Up front, a three-wheeled toy rolls on one undriven, unsteered wheel, at some 2,000 rpm when the toy runs fastest. Its fixed steel pin, 2 mm in diameter and 10 mm long, lies 6 mm above the floor; centred on that pin, the toy's underside has a slot 5.4 mm wide and 15.5 mm long, and above it is a hood 5.6 mm wide and 13.6 mm long inside. The wheel carries 0.5 N in play and 45 N when a child leans on the toy, picks up crumbs from indoor floors, and is needed 200,000 times a year.

The pin's height fixes the diameter at 12 mm, which leaves 0.8 mm to the hood at each end. Load in play is tiny, so plain ABS running on the steel pin will do, with no bush. Injection moulding gives it in one shot.

The tread is 4 mm wide and fully round. That shape lets the mould part round its middle and release both sides without added draft.

A 4 mm hub, 4.8 mm wide, stands proud of the tread's sides. It keeps the wheel 0.3 mm from each side of the slot and confines any rubbing to a small radius, where it brakes least. The 2.2 mm bore, chamfered at one end, leaves 0.2 mm on the pin. Under the lean, the bore sees 45 / (2 x 4.8) = 4.7 MPa.

Round the hub, each side is recessed 0.7 mm. One recess hides the gate's pip, clear of tread and hub.

CAD program (FreeCAD, mm):

```python
"""Small wheel."""

import FreeCAD as App
import Part
from FreeCAD import Vector

PLAY = 0.2  # running fits, on the diameter
SMALL_D, SMALL_WIDTH, SMALL_HUB_D, SMALL_HUB_WIDTH = 12, 4, 4, 4.8
SMALL_RECESS_D, SMALL_RECESS_DEPTH = 7, 0.7
SMALL_PIN_D = 2


def hole(shape, diameter, start, end, lead_in=0):
    """A hole along the local Z, chamfered at start."""
    base = Vector(0, 0, start)
    direction = Vector(0, 0, 1 if end > start else -1)
    shape = shape.cut(Part.makeCylinder(diameter / 2, abs(end - start), base, direction))
    if lead_in:
        radius = diameter / 2 + lead_in
        depth = lead_in + 0.05
        shape = shape.cut(Part.makeCone(radius, radius - depth, depth, base, direction))
    return shape


half = SMALL_WIDTH / 2
flat = SMALL_D / 2 - half
bottom = Vector(flat, 0, -half)
top = Vector(flat, 0, half)
profile = Part.Wire([
    Part.makeLine(Vector(0, 0, -half), bottom),
    Part.Arc(bottom, Vector(SMALL_D / 2, 0, 0), top).toShape(),
    Part.makeLine(top, Vector(0, 0, half)),
    Part.makeLine(Vector(0, 0, half), Vector(0, 0, -half)),
])
wheel = Part.Face(profile).revolve(Vector(0, 0, 0), Vector(0, 0, 1), 360)
for side in (-1, 1):
    wheel = hole(wheel, SMALL_RECESS_D, side * SMALL_WIDTH / 2, side * (SMALL_WIDTH / 2 - SMALL_RECESS_DEPTH))
hub = Part.makeCylinder(SMALL_HUB_D / 2, SMALL_HUB_WIDTH, Vector(0, 0, -SMALL_HUB_WIDTH / 2))
wheel = wheel.fuse(hub).removeSplitter()
wheel = hole(wheel, SMALL_PIN_D + PLAY, SMALL_HUB_WIDTH / 2, -SMALL_HUB_WIDTH / 2, PLAY)

result = wheel.removeSplitter()
Part.show(result)
```
